This piece closes the underside of a small tracked farm robot and carries its battery. Positions are in mm: x runs back from the arm's axis, y from the centre line, z up from the seat.

- It lies on two wall flanges, whose tops are at z = 0 and whose inner edges are at y = ±92. The walls stand at y = ±117.
- M5 screws come up through the flanges at x = -228, -60, 70, 210 and 428, y = ±102.
- A front cover, with its inner face at x = -247, is screwed to it with two M4 at y = ±70, z = 21. A bulkhead stands at x = 457.
- The battery, 9.8 kg and 280 x 168, stands from x = 177 to 457. Its strap's M5 screws pass through to the flanges at x = 245 and 392, y = ±102.
- A camera and a lamp hang below at x = -205, y = 0 and 52, each on two M3 screws 15 to either side. Their leads, with USB-size plugs, come up inside.
- Water must run out. 50 a year.

The floor spans 184 mm between the flanges and carries 96 N of battery. In 3 mm sheet, over the battery's 280 mm, that gives 96 × 184 / 8 / 420 mm³ = 5 MPa, so aluminium 5052 is ample and saves weight over steel. It is laser cut with one bend, and powder coated against damp.

The plate is 224 mm wide, which leaves 5 mm to each wall. At the front it turns up into a lip 32 mm high, whose face meets the cover and takes its two screws.

The flange and cover screws come from outside, and nobody can hold a nut inside the closed hull, so their holes are sized for clinch nuts: ten of 6.4 mm for M5 and two of 5.4 mm for M4. The strap's four screws only pass through, in 5.5 mm holes.

Camera and lamp each get an 18 mm hole that lets the plug through, between two 3.4 mm screw holes. Four 8 mm drains lie at x = -110 and 150.

The part in FreeCAD (millimetres):

```python
"""Floor. x and y are the brief's; the seat, z = 0 there, lies at z = 123 here."""

import math

import FreeCAD as App
import Part
from FreeCAD import Vector

PLATE, SHEET = 3, 2
BEND_RADIUS = {PLATE: 4, SHEET: 2}
PLATE_BEND = PLATE + BEND_RADIUS[PLATE]
CLEAR = {2: 2.4, 2.5: 2.9, 3: 3.4, 4: 4.5, 5: 5.5, 6: 6.6}  # ISO 273 medium
CLINCH = {4: (5.4, 7.9, 2), 5: (6.4, 8.7, 2), 6: (8.7, 11, 4)}  # self-clinching nuts: hole, body, height
NOSE_X = -250
BELLY_Z = 120
FLOOR_Z = BELLY_Z + 2 * PLATE
WALL_FRONT = NOSE_X + PLATE
FLANGE_Y = 102
FLOOR_HALF, FLOOR_LIP = 112, 32
DRAIN_D, DRAIN_X, DRAIN_Y = 8, (-110, 150), 75
BULKHEAD_X = 457
FLOOR_SCREW_X = (-228, -60, 70, 210, 428)
BRIDGE_SCREW_X = (245, 392)
LINE_X = -205
LINE_CAMERA_Y = 0
WORK_LAMP_Y = 52
POD_SCREWS = 30
POD_HOLE = 18


def both(points):
    """The points on the left, then their mirror images on the right."""
    return points + [Vector(p.x, -p.y, p.z) for p in points]


UP = Vector(0, 0, 1)
DOWN = Vector(0, 0, -1)
BACK = Vector(1, 0, 0)
PODS = [Vector(LINE_X, y, FLOOR_Z) for y in (LINE_CAMERA_Y, WORK_LAMP_Y)]
FLOOR_SCREWS = both([Vector(x, -FLANGE_Y, BELLY_Z - PLATE) for x in FLOOR_SCREW_X])
NOSE_FOOT_SCREWS = both([Vector(NOSE_X, -70, FLOOR_Z + 18)])
BRIDGE_SCREWS = both([Vector(x, -FLANGE_Y, FLOOR_Z + SHEET) for x in BRIDGE_SCREW_X])
POD_SEATS = [pod + Vector(0, side * POD_SCREWS / 2, 0) for pod in PODS for side in (-1, 1)]
DRAINS = [Vector(x, side * DRAIN_Y, FLOOR_Z) for x in DRAIN_X for side in (-1, 1)]


def flange(x, y0, y1, z, thick, reach):
    """A right-angle bend off a plate's front edge, which lies at x, from y0 to y1, with the plate's top at z.
    The flange turns up, and reach is its outside height."""
    inside = BEND_RADIUS[thick]
    outside = inside + thick
    bend_z = z + inside
    top = z - thick + reach

    def at(px, pz):
        return Vector(px, y0, pz)

    def on_bend(radius):
        """The middle of the bend's arc."""
        d = radius * math.sqrt(0.5)
        return at(x - d, bend_z - d)

    section = Part.Wire([
        Part.Arc(at(x, z - thick), on_bend(outside), at(x - outside, bend_z)).toShape(),
        Part.LineSegment(at(x - outside, bend_z), at(x - outside, top)).toShape(),
        Part.LineSegment(at(x - outside, top), at(x - inside, top)).toShape(),
        Part.LineSegment(at(x - inside, top), at(x - inside, bend_z)).toShape(),
        Part.Arc(at(x - inside, bend_z), on_bend(inside), at(x, z)).toShape(),
        Part.LineSegment(at(x, z), at(x, z - thick)).toShape(),
    ])
    return Part.Face(section).extrude(Vector(0, y1 - y0, 0))


def holes(points, way, d, depth):
    """A hole from each point, along way."""
    return [Part.makeCylinder(d / 2, depth, point, way) for point in points]


front = WALL_FRONT + PLATE_BEND
floor = Part.makeBox(BULKHEAD_X - front, 2 * FLOOR_HALF, PLATE, Vector(front, -FLOOR_HALF, FLOOR_Z - PLATE))
floor = floor.fuse(flange(front, -FLOOR_HALF + 25, FLOOR_HALF - 25, FLOOR_Z, PLATE, FLOOR_LIP)).removeSplitter()
floor = floor.cut(
    holes(FLOOR_SCREWS, UP, CLINCH[5][0], 10)
    + holes(NOSE_FOOT_SCREWS, BACK, CLINCH[4][0], 7)
    + holes(BRIDGE_SCREWS, DOWN, CLEAR[5], 6)
    + holes(POD_SEATS, DOWN, CLEAR[3], PLATE)
    + holes(PODS, DOWN, POD_HOLE, PLATE)
    + holes(DRAINS, DOWN, DRAIN_D, PLATE)
)

result = floor.removeSplitter()
Part.show(result)
```
